Design the lower half of a ball-shaped guard for a 0.21 kg indoor quadcopter. It also serves as the landing stand. Measure from the ball's axis and the flat joint with the upper half.

- The upper half's ring is 190 mm inside and 200 mm outside. It has a groove 1.9 mm wide and 2 mm deep at 97.5 mm radius, interrupted at the screws.
- Twelve 1.4 mm pilot holes in it, at 99.2 mm radius, take 1.7 × 6 mm thread-forming screws from this side. They lie every 22.5° except at the arms.
- Four arms at 90° end here, 6.5 mm wide with 8.5 mm round tips centred at 98 mm radius; 2 mm of their thickness lies in this half. An M2 × 10 screw comes through each tip, its head seated 4 mm beyond the joint.
- A 60 × 20 × 19 mm battery and a hand must pass through the bottom.
- Survive a 3 m flat fall; stay within 115 mm of the centre.
- 20,000 a year.

Repeated knocks and thin struts point to polycarbonate, and 20,000 a year pays for an injection mould. I keep it to a straight pull without slides. The lattice ball is 190 mm across, no wider than the ring's bore, so the core can rise inside the ring. Upright webs at the knees stop one strut from overhanging the next.

Struts are mostly 3.3 mm wide and 2.5 mm deep, with a low rib inside. Ten legs stand on 8 × 3.7 mm feet in the ring. Those roots are the weak spot, to be drop-tested first. The pole is left open as a ring of about 94 mm bore, which admits the battery and stands on the floor.

At the joint, a 1.6 mm tongue enters the groove with 0.15 mm a side, tapered to lead itself in. Pockets 2 mm deep hold the arm tips. Behind each, a hexagonal trap with three crush ribs keeps an M2 nut in place while its screw is out.

The model, in build123d:

```python
"""Lower cage, drawn upside down: its joint face lies on z = 0, and the dome rises toward +z."""

import math
from build123d import *

BALL_R, STRUT_DEPTH, STRUT_EDGE = 95, 2.5, 0.6  # the struts run straight from node to node
STRUT_W, KNEE_W, SPOKE_W, STAY_W = 3.3, 4, 2.3, 2  # struts; those from knee to knee; those toward a pole; the extra ones at the base ring
NODE_R, WIDE_NODE_R, TIGHT_NODE_R = 8, 12, 1.5
SPINE_W, SPOKE_SPINE_W, SPINE_H, KNEE_SPINE = 1.3, 0.6, 0.35, 0.75  # the ribs inside the struts; toward a knee they run this share of the way
SECTOR, FIRST_PENTAGON = 72, 45
PENTAGONS = [FIRST_PENTAGON + k * SECTOR for k in range(5)]
CROWN, APEX, SHOULDER, KNEE = (20, 0), (43, 0), (58.3, 22.3), (80.3, 11.3)
WEB_TOP, WEB_FOOT = (73.2, 14.8), (85.6, 14.8)  # an upright web at each knee keeps the leg from under the strut above it
ARCH_FOOT, STAY_TOP = (91, 16.4), (57.6, SECTOR / 2)
BASE_FROM, BASE_TO = 30.5, 31.8  # the base ring, in degrees from the lower pole
RING_IN, RING_OUT, RIM_H, RIM_EDGE, DRAFT = 95, 100, 3.5, 0.6, 1.5
FOOT_ANGLE, FOOT_W, FOOT_FROM, FOOT_TO, FOOT_RISE = 16.3, 8, 92.6, 96.3, 1.3  # the block on which each leg stands, flush with it toward the arch
LUG_AT, LUG_R, LUG_BLEND, LUG_BOSS_D, LUG_TOP, LUG_SEAT = 98, 6, 6, 7, 6, 4
LUG_HEAD_D, LUG_NUT_AF = 4.1, 4.1
CRUSH_AF, CRUSH_RIB_R, CRUSH_RIB_H = 3.8, 0.4, 1.5  # three crush ribs keep each nut in its trap while its screw is out
RIM_BOSS_AT, RIM_BOSS_D, RIM_BOSS_TOP, RIM_STEP = 99.2, 3.8, 4.3, 22.5
RIM_PILOT_D, RIM_CLEAR_D, RIM_SEAT = 1.4, 1.9, 2.4  # for 1.7 mm thread-forming screws
TONGUE_AT, TONGUE_W, TONGUE_H, TONGUE_PLAY, GROOVE_H = 97.5, 1.6, 1.5, 0.15, 2
TONGUE_GAP, TONGUE_LUG_GAP = 1.8, 4.5  # degrees left free beside a rim boss and beside a lug
ARMS = {"east": 0, "north": 90, "west": 180, "south": 270}
RIM_ANGLES = [a + k * RIM_STEP for a in ARMS.values() for k in (1, 2, 3)]
FRAME_T, ARM_W, TIP_D, TIP_PLAY = 4, 6.5, 8.5, 0.15
M2_CLEAR = 2.2
FRAME_TOP = FRAME_T / 2
ON_Z = (Align.CENTER, Align.CENTER, Align.MIN)


def polar(r, angle, z=0):
    return Vector(r * math.cos(math.radians(angle)), r * math.sin(math.radians(angle)), z)


def spots(r, angles, z=0):
    """Places on a circle, each with its x axis pointing outward."""
    return [Location(polar(r, a, z), a) for a in angles]


def ray(down, around):
    """The direction that lies so far down from the pole, and so far round."""
    return polar(math.sin(math.radians(down)), around, math.cos(math.radians(down)))


def left(node):
    return node[0], -node[1]


def beyond(node):
    """The like node of the next pentagon."""
    return node[0], SECTOR - node[1]


def window(*sides, bow=None):
    """A cone from the ball's centre that opens one window. Each side, anticlockwise in turn: its first node, the width of its strut and the radius of
    its first corner. The last side may bow through a further node."""
    nodes = [ray(*node) for node, _, _ in sides]
    middle = sum(nodes, Vector()).normalized()
    plane = Plane(middle * BALL_R, z_dir=middle)
    walls = [a.cross(b).normalized() - (a + b).normalized() * (w / 2 / BALL_R) for a, b, (_, w, _) in zip(nodes, nodes[1:] + nodes[:1], sides)]

    def flat(way):
        return tuple(plane.to_local_coords(way * (BALL_R / way.dot(middle))))[:2]

    corners = [flat(a.cross(b)) for a, b in zip(walls[-1:] + walls[:-1], walls)]
    with BuildSketch(plane) as outline:
        with BuildLine():
            Polyline(*corners, close=not bow)
            if bow:
                ThreePointArc(corners[-1], flat(ray(*bow)), corners[0])
        make_face()
        for corner, (_, _, radius) in zip(corners, sides):
            if radius:
                fillet(outline.vertices().sort_by_distance(corner)[0], radius)
    edge = outline.sketch.face().outer_wire()
    return Solid.make_loft([edge.scale(f, about=(0, 0, 0)) for f in (0.8, 1.05)], ruled=True)


def windows(upper):
    """The windows round the pentagon on +x."""
    under = (180 - KNEE[0], SECTOR / 2 - KNEE[1])
    pentagon = window((APEX, STRUT_W, NODE_R), (left(SHOULDER), STRUT_W, NODE_R), (left(KNEE), KNEE_W, NODE_R), (KNEE, STRUT_W, NODE_R), (SHOULDER, STRUT_W, NODE_R))
    arch = window((left(KNEE), STRUT_W, WIDE_NODE_R), (left(ARCH_FOOT), 0, 0), (ARCH_FOOT, STRUT_W, 0), (KNEE, KNEE_W, WIDE_NODE_R))
    hexagons = [window((SHOULDER, STRUT_W, NODE_R), (WEB_TOP, 0, NODE_R), (WEB_FOOT, STRUT_W, TIGHT_NODE_R), (under, 0, 0), (beyond(under), STRUT_W, 0),
                       (beyond(WEB_FOOT), 0, TIGHT_NODE_R), (beyond(WEB_TOP), STRUT_W, NODE_R), (beyond(SHOULDER), STRUT_W, NODE_R))]
    if upper:
        hexagons.append(window((CROWN, SPOKE_W, NODE_R), (APEX, STRUT_W, WIDE_NODE_R), (SHOULDER, STRUT_W, NODE_R),
                               (beyond(SHOULDER), STRUT_W, NODE_R), (beyond(APEX), SPOKE_W, WIDE_NODE_R), (beyond(CROWN), STRUT_W, NODE_R)))
        polar_windows = [window(*[((CROWN[0], k * SECTOR), STRUT_W, NODE_R) for k in range(5)])]
    else:
        bay = window(((BASE_TO, 0), SPOKE_W, TIGHT_NODE_R), (APEX, STRUT_W, WIDE_NODE_R), (SHOULDER, STRUT_W, NODE_R), (STAY_TOP, STAY_W, TIGHT_NODE_R),
                     ((BASE_TO, SECTOR / 2), 0, TIGHT_NODE_R), bow=(BASE_TO, SECTOR / 4))
        polar_windows = [bay, bay.mirror(Plane.XZ)]
    return [pentagon, arch, *polar_windows, *hexagons, *[w.rotate(Axis.Z, -SECTOR) for w in hexagons]]


def lattice_fifth(upper):
    """One fifth of a dome, from the rim's top to the open pole."""
    top = CROWN[0] / 2 if upper else BASE_FROM
    with BuildPart() as fifth:
        with BuildSketch(Plane.XZ.rotated((0, 0, -SECTOR / 2))):
            Circle(BALL_R)
            Circle(BALL_R - STRUT_DEPTH, mode=Mode.SUBTRACT)
            Polygon(polar(RIM_H / math.cos(math.radians(top)), 90 - top), (2 * BALL_R, RIM_H), polar(2 * BALL_R, 90 - top), align=None, mode=Mode.INTERSECT)
        revolve(axis=Axis.Z, revolution_arc=SECTOR)
        add(windows(upper), mode=Mode.SUBTRACT)
        skin = fifth.faces().filter_by(GeomType.SPHERE).edges()
        fillet([e for e in skin if abs(math.degrees(math.atan2(e.center().Y, e.center().X))) < SECTOR / 2 - 0.01 and e.center().Z > RIM_H + 0.01], STRUT_EDGE)
    return fifth.part


def spine(start, end, width=SPINE_W, share=1):
    """A low rib along the inside of the strut between two nodes."""
    a, b, skin = ray(*start), ray(*end), BALL_R - STRUT_DEPTH
    with BuildPart() as rib:
        with BuildSketch(Plane((0, 0, 0), x_dir=a, z_dir=b - a * a.dot(b))):
            Polygon((skin - SPINE_H, 0), (skin + SPINE_H / 2, -0.75 * width), (skin + SPINE_H / 2, 0.75 * width), align=None)
        revolve(axis=Axis((0, 0, 0), a.cross(b)), revolution_arc=share * a.get_angle(b))
    return rib.part


def spines(upper):
    """The net of ribs inside a dome. They meet in a Y at each node, on a flat knot."""
    nodes = [APEX, SHOULDER, left(SHOULDER)]
    ribs = [spine(SHOULDER, beyond(SHOULDER)), spine(APEX, SHOULDER), spine(APEX, left(SHOULDER)),
            spine(SHOULDER, KNEE, share=KNEE_SPINE), spine(left(SHOULDER), left(KNEE), share=KNEE_SPINE)]
    if upper:
        nodes.append(CROWN)
        ribs += [spine(CROWN, beyond(CROWN)), spine(CROWN, APEX, SPOKE_SPINE_W)]
    with BuildPart() as knots:
        with Locations(*[Plane(ray(*node) * (BALL_R - STRUT_DEPTH + SPINE_H / 2), z_dir=-ray(*node)).location for node in nodes]):
            Cone(SPINE_W, SPINE_W / 6, 1.6 * SPINE_H, align=ON_Z)
    with BuildPart() as net:
        add([piece.rotate(Axis.Z, a, transform=True) for piece in (*knots.solids(), *ribs) for a in PENTAGONS])
    return net.part


def arm_outline(play=0):
    """An arm along +x, with the round tip that lies in a lug."""
    with BuildSketch() as arm:
        Rectangle(LUG_AT, ARM_W + 2 * play, align=(Align.MIN, Align.CENTER))
        with Locations((LUG_AT, 0)):
            Circle(TIP_D / 2 + play)
    return arm.sketch


def tongue_outline(play=0):
    """The arcs of the tongue that runs round the joint, between lugs and rim bosses."""
    with BuildSketch() as arcs:
        for k in range(16):
            start = k * RIM_STEP + (TONGUE_GAP if k % 4 else TONGUE_LUG_GAP)
            end = (k + 1) * RIM_STEP - (TONGUE_GAP if (k + 1) % 4 else TONGUE_LUG_GAP)
            SlotArc(Edge.make_circle(TONGUE_AT, start_angle=start, end_angle=end), TONGUE_W + 2 * play)
    return arcs.sketch


def rim(upper):
    """Half of the equator ring, with lugs, bosses and the feet of the ten legs."""
    lean = math.tan(math.radians(DRAFT))
    with BuildPart() as ring:
        with BuildSketch() as plan:
            Circle(RING_OUT)
            with Locations(*spots(LUG_AT, ARMS.values())):
                Circle(LUG_R)
            fillet([v for v in plan.vertices() if abs(Vector(v).length - RING_OUT) < 0.01], LUG_BLEND)
        extrude(amount=RIM_H, taper=DRAFT)
        fillet(ring.faces().sort_by(Axis.Z)[-1].edges(), RIM_EDGE)
        Cone(RING_IN + RIM_H * lean, RING_IN, RIM_H, align=ON_Z, mode=Mode.SUBTRACT)
        with BuildSketch(Plane.XY.offset(RIM_H), mode=Mode.PRIVATE) as feet:
            with Locations(*spots((FOOT_FROM + FOOT_TO) / 2, [a + side * FOOT_ANGLE for a in PENTAGONS for side in (1, -1)])):
                RectangleRounded(FOOT_TO - FOOT_FROM, FOOT_W, 0.8)
        extrude(feet.sketch, amount=FOOT_RISE, taper=3 * DRAFT)
        extrude(feet.sketch, amount=-RIM_H, taper=DRAFT)
        with Locations(*spots(LUG_AT, ARMS.values(), RIM_H)):
            Cone(LUG_BOSS_D / 2, LUG_BOSS_D / 2 - (LUG_TOP - RIM_H) * lean, LUG_TOP - RIM_H, align=ON_Z)
        fillet(ring.edges().group_by(Axis.Z)[-1], RIM_EDGE)
        boss_h = RIM_BOSS_TOP if upper else RIM_SEAT
        with Locations(*spots(RIM_BOSS_AT, RIM_ANGLES)):
            Cone(RIM_BOSS_D / 2, RIM_BOSS_D / 2 - boss_h * lean, boss_h, align=ON_Z)
            hole = RIM_PILOT_D if upper else RIM_CLEAR_D
            Cone(hole / 2 + 0.04, hole / 2, RIM_BOSS_TOP, align=ON_Z, mode=Mode.SUBTRACT)
        with BuildSketch():  # pockets for the arm tips
            with Locations(*[Rot(0, 0, a) for a in ARMS.values()]):
                add(arm_outline(TIP_PLAY))
        extrude(amount=FRAME_TOP, mode=Mode.SUBTRACT)
        with Locations(*spots(LUG_AT, ARMS.values())):
            Cylinder(M2_CLEAR / 2, LUG_TOP, align=ON_Z, mode=Mode.SUBTRACT)
        with BuildSketch(Plane.XY.offset(LUG_SEAT)):  # room for the lug screw's head above, a trap for its nut below
            with Locations(*spots(LUG_AT, ARMS.values())):
                Circle(LUG_HEAD_D / 2) if upper else RegularPolygon(LUG_NUT_AF / 2, 6, major_radius=False)
        extrude(amount=LUG_TOP - LUG_SEAT, mode=Mode.SUBTRACT)
        if upper:
            extrude(tongue_outline(TONGUE_PLAY), amount=GROOVE_H, dir=(0, 0, 1), mode=Mode.SUBTRACT)
        else:
            extrude(tongue_outline(), amount=TONGUE_H, dir=(0, 0, -1), taper=4 * DRAFT)  # it leads itself into the groove
            with Locations(*spots(LUG_AT, ARMS.values(), LUG_SEAT)), PolarLocations(CRUSH_AF / 2 + CRUSH_RIB_R, 3, start_angle=30):
                Cone(CRUSH_RIB_R, CRUSH_RIB_R - 0.02, CRUSH_RIB_H, align=ON_Z)
                with Locations((0, 0, CRUSH_RIB_H)):  # its nose leads the nut in
                    Cone(CRUSH_RIB_R - 0.02, CRUSH_RIB_R / 4, CRUSH_RIB_R, align=ON_Z)
            with Locations(*spots(RIM_BOSS_AT, RIM_ANGLES, RIM_SEAT)):  # the rim screws' heads end the bosses
                Cylinder(RIM_BOSS_D / 2 + 0.1, RIM_H, align=ON_Z, mode=Mode.SUBTRACT)
    return ring.part


upper = False

fifth = lattice_fifth(upper)
with BuildPart() as half:
    add([rim(upper), *[fifth.rotate(Axis.Z, a, transform=True) for a in PENTAGONS]])
    add(spines(upper))

result = half.part
```
